A technician pulls an optical module out of a switch by this handle, with up to 30 N at 0 to 70 °C, and 50,000 are needed a year. It grips two steel plates, 0.5 mm thick, whose inner faces are 8.3 mm each side of the centreline; their feet lie 63.9 to 70.5 mm from the module's rear tip, from 1.8 below to 0.8 above its heat-sink face, and each has two 1.0 mm holes. Against their inner faces lies the latch's sheet, 0.5 mm thick, which moves with the handle. Its lower edge stands 0.5 mm above the heat-sink face from 61.7 to 64.5 mm from the tip, then rises to 2.8 at 65.5, 3.9 at 66.4 and 4.2 at 67.0, where the sheet ends. The module's nose, 15.0 mm wide, and an optical plug, 12.4 mm wide, stay between its sides, a fixed face of the case stands at 62.6, and the whole may reach 140 mm from the tip and 21 mm in width.

The handle has to reach past the plug and give way when cables push on it, so it is an elastomer, TPU, moulded straight over both plates. The plastic runs through their holes and locks there, with a skin of 0.55 mm on both sides of the steel.

Two rails pass the plug, one on each side. The window between them narrows from 15.5 to 14.4 mm, which leaves at least 1 mm beside the plug and 0.25 mm beside the nose. Each rail is 1.6 mm wide and about 2.4 mm deep; 15 N gives about 4 MPa.

The rails end in a finger pad about 15 mm long and 17.6 mm wide, with a raised grip on its underside. The far end is 124.6 mm from the tip and the width is 18.7 mm. At the module end it stops 0.1 mm short of the fixed face.

CAD program (FreeCAD, mm):

```python
"""Pull tab, with the module's heat-sink face down. x = 0 is the module's rear tip and the handle points to -x;
y = 0 is the centreline, and z = 0 lies 2.5 below the heat-sink face. The cheeks are the two steel plates."""

import math

import FreeCAD as App
import Part
from FreeCAD import Vector

HALF = 18.35 / 2
TOP = 11.0
DRAFT = 0.6
EDGE_R = 0.3
PLAY = 0.1
FOOT_X = -62.6
SHEET = 0.5
SLIDER_X = -67.0
SLIDER_HALF = 8.3
CHEEK_SIDE = [(SLIDER_X, 11.9, 0.3), (SLIDER_X, 8.8, 0.3), (-65.7, 8.5, 1), (-65.7, 5.4, 1), (-66.4, 3.5, 0.4), (-70.5, 3.3, 0.5), (-70.5, 1.7, 0.5), (-66.3, 0.7, 2),
              (-63.9, 0.7, 0.4), (-63.9, 4.8, 0.4), (-62.6, 5.0, 0.8), (-61.5, 8.3, 6), (-62.7, 11.9, 0.6)]
CHEEK_KEYS, CHEEK_KEY_D = [(-67.7, 2.3), (-65.3, 2.0)], 1.0
TAB_X, CREASE_X, WINDOW_X, TAB_END, TAPER_X = -124.6, -113.6, -109.3, FOOT_X - PLAY, -72.5
TAB_HALF, PULL_HALF, PULL_R, RAIL_W, RAIL_BLEND, WINDOW_R = 9.35, 8.8, 8.5, 1.6, 100, 0.8
TAB_UNDER = [(TAB_X, 2.6), (-112.4, 0.1, 0.5), (-109.4, 2.6, 7), (-73.0, 1.2, 14), (-67.0, 0, 12), (TAB_END, 0)]
TAB_OVER = [(TAB_END, 2.6), (-64.6, 2.7, 0.8), (-65.7, 5.2, 2), (-66.7, 6.4, 0.4), (-67.6, 6.1, 0.4), (-67.9, 3.8, 0.6), (-73.0, 3.6, 20),
            (-110.2, 5.1, 7), (CREASE_X, 2.4, 0.5), (TAB_X, 5.0)]


def both_sides(half):
    """A closed outline from its half on the +y side."""
    return [*half, *[(x, -y, *r) for x, y, *r in reversed(half)]]


def profile(points, inset=0):
    """A closed outline through points (u, v) or (u, v, corner radius); a clockwise one can be inset."""
    edges = []
    for i, (u, v, *r) in enumerate(points):
        corner = Vector(u, v, 0)
        back = (Vector(*points[i - 1][:2], 0) - corner).normalize()
        ahead = (Vector(*points[(i + 1) % len(points)][:2], 0) - corner).normalize()
        inward = (back + ahead).normalize()
        half_angle = back.getAngle(ahead) / 2

        # outer corners lose radius with the inset, inner corners gain it
        shift = inset if back.cross(ahead).z > 0 else -inset
        corner = corner + inward * (shift / math.sin(half_angle))
        radius = r[0] - shift if r else 0

        start = corner + back * (radius / math.tan(half_angle))
        if i:
            edges.append(Part.LineSegment(last, start).toShape())
        else:
            first = start
        last = start
        if radius:
            middle = corner + inward * (radius / math.sin(half_angle) - radius)
            end = corner + ahead * (radius / math.tan(half_angle))
            edges.append(Part.Arc(start, middle, end).toShape())
            last = end
    edges.append(Part.LineSegment(last, first).toShape())
    return Part.Wire(edges)


def prism(points, height, angle):
    """A plan at z = 0, carried up to a height, narrowing by the draft angle."""
    foot = profile(points)
    head = profile(points, height * math.tan(math.radians(angle))).translated(Vector(0, 0, height))
    return Part.makeLoft([foot, head], True, True)


def across(points, half):
    """A side view, extruded to both sides."""
    face = Part.Face(profile(points)).rotated(Vector(0, 0, 0), Vector(1, 0, 0), 90)
    return face.translated(Vector(0, -half, 0)).extrude(Vector(0, 2 * half, 0))


def make_cheek():
    # flat, y from 0 to its thickness; the foot with its key holes lies inside the tab
    cheek = across(CHEEK_SIDE, SHEET / 2).translated(Vector(0, SHEET / 2, 0))
    for x, z in CHEEK_KEYS:
        cheek = cheek.cut(Part.makeCylinder(CHEEK_KEY_D / 2, SHEET, Vector(x, 0, z), Vector(0, 1, 0)))
    return cheek


def faces_up(face):
    u0, u1, v0, v1 = face.ParameterRange
    return face.normalAt((u0 + u1) / 2, (v0 + v1) / 2).z > 0.1


CHEEK_PLACES = [(0, -SLIDER_HALF - SHEET, 0), (0, SLIDER_HALF, 0)]

tab = prism(both_sides([(TAB_X, PULL_HALF, PULL_R), (WINDOW_X, PULL_HALF, RAIL_BLEND), (TAPER_X, TAB_HALF, RAIL_BLEND), (0, TAB_HALF)]), TOP, DRAFT)
tab = tab.common(across(TAB_UNDER + TAB_OVER, 2 * HALF))
tab = tab.cut(prism(both_sides([(WINDOW_X, PULL_HALF - RAIL_W, WINDOW_R), (TAPER_X, TAB_HALF - RAIL_W, RAIL_BLEND), (0, TAB_HALF - RAIL_W)]), TOP, -DRAFT))

rims = []
for face in tab.Faces:
    if faces_up(face):
        for edge in face.Edges:
            centre = edge.CenterOfMass
            if abs(centre.y) > 1 or centre.x < TAB_X + 1:
                if not any(edge.isSame(rim) for rim in rims):
                    rims.append(edge)
tab = tab.makeFillet(EDGE_R, rims)

for place in CHEEK_PLACES:
    tab = tab.cut(make_cheek().translated(Vector(*place)))

result = tab
Part.show(result)
```
